Each foot of a toy robot has a three-stage spur gearbox, and this half of its housing carries the motor outside and one end of the wheel axle; two per robot make 100,000 a year. Taking the axle and the joint plane with the lid as datum, two 2 mm steel gear pins stand 11.3 mm forward and 6.5 mm up, and 23.7 mm forward and 8.0 mm up, with gears 20.7 mm across whose faces lie 0.7 and 3.9 mm to this side. The motor's shaft is 35.3 mm forward and 3.3 mm up, and its front has a boss 6.15 mm across and 1.7 mm high and two plain 2.3 mm holes 11.5 mm apart; the 3.5 mm axle runs out to a wheel hub 20 mm from the plane, carries up to 11 N, and the tooth force reaches 15 N.

The axle turns directly in the housing, which asks for a plastic that slides on steel: acetal, moulded as an open box 7.9 mm deep. Its 1.8 mm floor takes up the whole of the motor's 1.7 mm boss, so the motor sits flat outside. Two screws from inside form their thread in the can's plain holes.

The axle's bearing is a nose that runs out to 0.15 mm from the wheel hub. This puts the support next to the load and makes the nose the wheel's thrust face. Its bore is 3.7 mm at the hub.

Stands round the gear pins end 0.15 mm from the gears. Their bores taper to 0.04 mm under the pins' size at the bottom, so the pins are pressed in here and stay upright while the gears go on. One stand is cut away on the side of the neighbouring wheel, 0.6 mm clear of its teeth. Three spigots locate the lid.

The part in build123d (millimetres):

```python
"""Gearbox case.

The joint plane with the lid is z = 0, the motor's side is +z, and y is up. The places below are drawn with x forward from a point
on the floor under the ankle, which puts the axle at (-34, 15). The last line mirrors the piece: in the result forward is -x, and the
axle is at (34, 15). WHEEL_X, CASE_X and GEAR_XS are measured along the axle from the foot's middle, 4.5 mm to the motor's side of the joint plane.
"""

import math
from collections import namedtuple
from functools import cache
from build123d import *

WALL = 1.8
DRAFT = 1
PIN_DRAFT = 0.6
COLUMN_DRAFT = 0.8
FIT, PLAY = 0.1, 0.3  # a side for locating, and between moving faces
SPIGOT, SEAT, BOSS_WALL, PILOT_DEPTH = 1, 2.8, 1.2, 10  # screw joints, from the parting
PIN_LEAD = 0.3
Screw = namedtuple("Screw", "d head height well boss pilot clear")
LARGE = Screw(2.6, 4.9, 2.16, 5.4, 5.4, 2.0, 2.8)  # pan-head tapping screws
SMALL = Screw(2.2, 4.2, 1.83, 4.7, 4.6, 1.7, 2.4)
WHEEL_D = 30
WHEEL_Y = -34
WHEEL_X = 15.5
AXLE_JOURNAL = 3.5
MODULE = 0.5
SHIFT = 0.35
PINION_TEETH = 10
GEAR_TEETH = 40
FINAL_TEETH = 42
MESH_ANGLES, GEAR_WIDTH, PINION_WIDTH, GEAR_PIN = (30, 7, -22), 2.8, 3.6, (2, 16)
CASE = [(-47.3, 1.8, 12.6), (-27, 1.8, 8), (-19, 4.8, 8), (12.5, 4.8, 5), (12.5, 36.2, 5), (-47.3, 35.4, 5)]
CASE_X, CASE_DEPTH, CASE_SCREWS, CASE_EARS = 4.5, 7.9, [(-42.6, 30.8), (-15.3, 8.8), (7.9, 31.6)], [(-24, 41.5, 4), (18.5, 14, 17)]  # an ear's place, and the height of its cup
CASE_WALL = 1.6  # round its sides
EAR_WEB = (7, 3.8)  # length and half width
GEAR_PIN_FOOT, GEAR_PIN_ROOM, TIP_ROOM = 7, 0.6, 0.6  # from the parting to where the pins stand; room for the longest pin; room round the teeth
GEAR_XS = (7, 3.8, 0.6, 0)  # the near faces of final gear, second gear, first gear and pinion
MOTOR_BOSS = (6.15, 1.7)
MOTOR_HOLES = 11.5


def corners(outline):
    """Each corner's point, radius, and the directions that enter and leave it; and the sense in which the outline runs."""
    points = [Vector(*c[:2]) for c in outline]
    ways = [(b - a).normalized() for a, b in zip(points, points[1:] + points[:1])]
    sense = math.copysign(1, sum(a.cross(b).Z for a, b in zip(points, points[1:] + points[:1])))
    return [(p, c[2] if len(c) > 2 else 0, ways[k - 1], ways[k]) for k, (p, c) in enumerate(zip(points, outline))], sense


def grown(outline, by):
    """The outline moved outward."""
    found, sense = corners(outline)
    out = []
    for point, radius, a, b in found:
        point += Vector(a.Y + b.Y, -a.X - b.X) * (sense * by / (1 + a.dot(b)))
        out.append((point.X, point.Y, radius and max(radius + by * sense * math.copysign(1, a.cross(b).Z), 0.7)))
    return out


def wire(outline):
    edges, runs = [], []
    for point, radius, a, b in corners(outline)[0]:
        lead = radius * math.tan(math.acos(a.dot(b)) / 2)
        runs.append((point - a * lead, point + b * lead, a))
    for (start, end, way), (after, _, _) in zip(runs, runs[1:] + runs[:1]):
        if (end - start).length > 1e-6:
            edges.append(Edge.make_tangent_arc(start, way, end))
        if (after - end).length > 1e-6:
            edges.append(Edge.make_line(end, after))
    return Wire(edges)


def rect(x0, x1, y0, y1, radius=0):
    return [(x0, y0, radius), (x1, y0, radius), (x1, y1, radius), (x0, y1, radius)]


def polar(radius, angle, about=(0, 0)):
    return about[0] + radius * math.cos(math.radians(angle)), about[1] + radius * math.sin(math.radians(angle))


def block(outline, z0, z1, draft=DRAFT, edge=0):
    """The outline at z0, extruded to z1. It narrows by the draft (a negative one widens it); edge rounds the far end."""
    if draft < 0:
        return block(grown(outline, abs(z1 - z0) * math.tan(math.radians(-draft))), z1, z0, -draft)
    face = Face(wire(outline[::int(corners(outline)[1])]))
    way = (0, 0, abs(z1 - z0))
    solid = Solid.extrude_taper(face, way, draft) if draft else Solid.extrude(face, way)
    if edge:
        solid = solid.fillet(edge, solid.faces().sort_by(Axis.Z)[-1].edges())
    return Pos(0, 0, z0) * (solid if z1 > z0 else solid.mirror(Plane.XY))


def turned(profile, axis=Axis.Z, arc=360):
    """A profile of (radius, height) revolved about the axis."""
    return Plane(axis.position, z_dir=axis.direction).location * Solid.revolve(Plane.XZ * Face(wire(profile)), arc, Axis.Z)


def post(at, d, z0, z1, draft=PIN_DRAFT, edge=0):
    """A round block, d across at z0."""
    far = d / 2 - abs(z1 - z0) * math.tan(math.radians(draft))
    return Pos(*at) * turned([(0, z0), (d / 2, z0), (far, z1, edge), (0, z1)])


def notch(outline, depth, edge=0):
    """An opening in the rim, open to the parting."""
    return block(outline, -1, depth, DRAFT, edge)


def reaches(places):
    return [(place[:2], place[2] if len(place) > 2 else 0) for place in places]


def widening(length, draft=PIN_DRAFT):
    """What a draughted pin or hole gains in diameter."""
    return 2 * length * math.tan(math.radians(draft))


def wells(places, screw):
    """Cuts into the outside of the half that takes the screw heads."""
    return [post(at, screw.well, SEAT - reach, 70, -PIN_DRAFT) for at, reach in reaches(places)]


def columns(places, screw):
    """The walls round those wells."""
    return [post(at, screw.well + 2 * BOSS_WALL, -1 - reach, 70, -COLUMN_DRAFT) for at, reach in reaches(places)]


def sockets(places, screw, gap=0):
    """In each column's end a recess with a lead-in for the other half's spigot, and the clearance hole."""
    r = screw.boss / 2 + FIT
    profile = [(0, -0.4), (r + 0.4, -0.4), (r, 0.4), (r, SPIGOT + gap), (screw.clear / 2, SPIGOT + gap), (screw.clear / 2, SEAT + 0.5), (0, SEAT + 0.5)]
    return [Pos(*at, -reach) * turned(profile) for at, reach in reaches(places)]


def spigots(places, screw):
    """The ends of the bosses that stand over the parting."""
    r = screw.boss / 2
    return [Pos(*at) * turned([(0, 0.5), (r, 0.5), (r, 0.3 - SPIGOT), (r - 0.3, -SPIGOT), (0, -SPIGOT)]) for at, reach in reaches(places) if not reach]


def pilots(places, screw, start=-SPIGOT, depth=PILOT_DEPTH):
    return [post(at, screw.pilot + 0.08, start - 0.5, start + depth) for at in places]


def moulding(outside, inside, *side_cores):
    """The piece: what its cavity leaves, less what its core and side cores take."""
    with BuildPart() as piece:
        add(outside)
        for hollow in (inside, *side_cores):
            if hollow:
                add(hollow, mode=Mode.SUBTRACT)
    return piece.part


AXLE_AT = (WHEEL_Y, WHEEL_D / 2)
SECOND_AT = polar(MODULE * (FINAL_TEETH + PINION_TEETH) / 2, MESH_ANGLES[0], AXLE_AT)
FIRST_AT = polar(MODULE * (GEAR_TEETH + PINION_TEETH) / 2, MESH_ANGLES[1], SECOND_AT)
MOTOR_AT = polar(MODULE * (GEAR_TEETH + PINION_TEETH) / 2, MESH_ANGLES[2], FIRST_AT)
MOTOR_SCREWS = [polar(k * MOTOR_HOLES / 2, MESH_ANGLES[2] + 90, MOTOR_AT) for k in (-1, 1)]


@cache
def gearbox_forms(lid):
    """The case carries the motor on its outside, and the gear pins are pressed into it."""
    floor, way, r = CASE_DEPTH - WALL, 1 if lid else -1, GEAR_PIN[0] / 2
    ends = [(at, way * (x + (GEAR_WIDTH + PINION_WIDTH) * lid - CASE_X) + 0.15) for at, x in ((SECOND_AT, GEAR_XS[1]), (FIRST_AT, GEAR_XS[2]))]
    nose, seat = WHEEL_X - 0.15 - way * CASE_X, GEAR_PIN[1] - GEAR_PIN_FOOT + GEAR_PIN_ROOM if lid else GEAR_PIN_FOOT
    pin_seat = lambda end: [(0, end - 1), (r + 0.35, end - 1), (r + 0.35, end), (r + 0.06, end + PIN_LEAD), (r + (0.02 if lid else -0.02), seat), (0, seat)]
    with BuildPart() as outside:
        add(block(CASE, 0, CASE_DEPTH, edge=1))
        add(post(AXLE_AT, AXLE_JOURNAL + 4, floor + 0.5, nose))
        if lid:
            for (x, y, cup), toward_case in zip(CASE_EARS, (270, 180)):  # a web and two ribs tie each ear's cup to the case
                ribs = [block(rect(0, EAR_WEB[0], *sorted((k * EAR_WEB[1], k * (EAR_WEB[1] - WALL)))), 0, min(cup + WALL, CASE_DEPTH - 1)) for k in (-1, 1)]
                add([Location((x, y, 0), toward_case) * tie for tie in (block(rect(0, EAR_WEB[0], -EAR_WEB[1], EAR_WEB[1]), 0, WALL), *ribs)])
            add([*[post((x, y), LARGE.well + 3.2, 0, cup + WALL) for x, y, cup in CASE_EARS], *[post(at, 5, floor + 0.5, seat + 0.9) for at, _ in ends]])
            add(wells(CASE_SCREWS, SMALL), mode=Mode.SUBTRACT)
        else:
            add(spigots(CASE_SCREWS, SMALL))
    with BuildPart() as inside:
        add(notch(grown(CASE, 0.02 - CASE_WALL), floor, CASE_WALL / 2))
        wheel_room = post(FIRST_AT, MODULE * (GEAR_TEETH + 2 - 2 * SHIFT) + 2 * TIP_ROOM, CASE_X - GEAR_XS[2] + PLAY, -2, -PIN_DRAFT)
        stands = [post(at, 4.2, end, CASE_DEPTH, -PIN_DRAFT) for at, end in ends]
        add([*columns(CASE_SCREWS, SMALL), *(stands if lid else [stands[0] - wheel_room, stands[1]])], mode=Mode.SUBTRACT)
        add([*(sockets(CASE_SCREWS, SMALL) if lid else pilots(CASE_SCREWS, SMALL, depth=7.7)), *[Pos(*at) * turned(pin_seat(end)) for at, end in ends],
             post(AXLE_AT, AXLE_JOURNAL + 2 * FIT + widening(nose - floor + 1), floor - 1, nose + 0.5)])
        if lid:
            add([hole for x, y, cup in CASE_EARS for hole in (post((x, y), LARGE.well + widening(cup + 1), -1, cup), post((x, y), LARGE.clear, cup - 1, cup + 3, 0))])
        else:
            add([post(MOTOR_AT, MOTOR_BOSS[0] + FIT, 4, 10, 0), *[post(at, LARGE.clear, 4, 10, 0) for at in MOTOR_SCREWS]])
    return outside.part, inside.part


result = mirror(moulding(*gearbox_forms(False)), Plane.YZ)
```
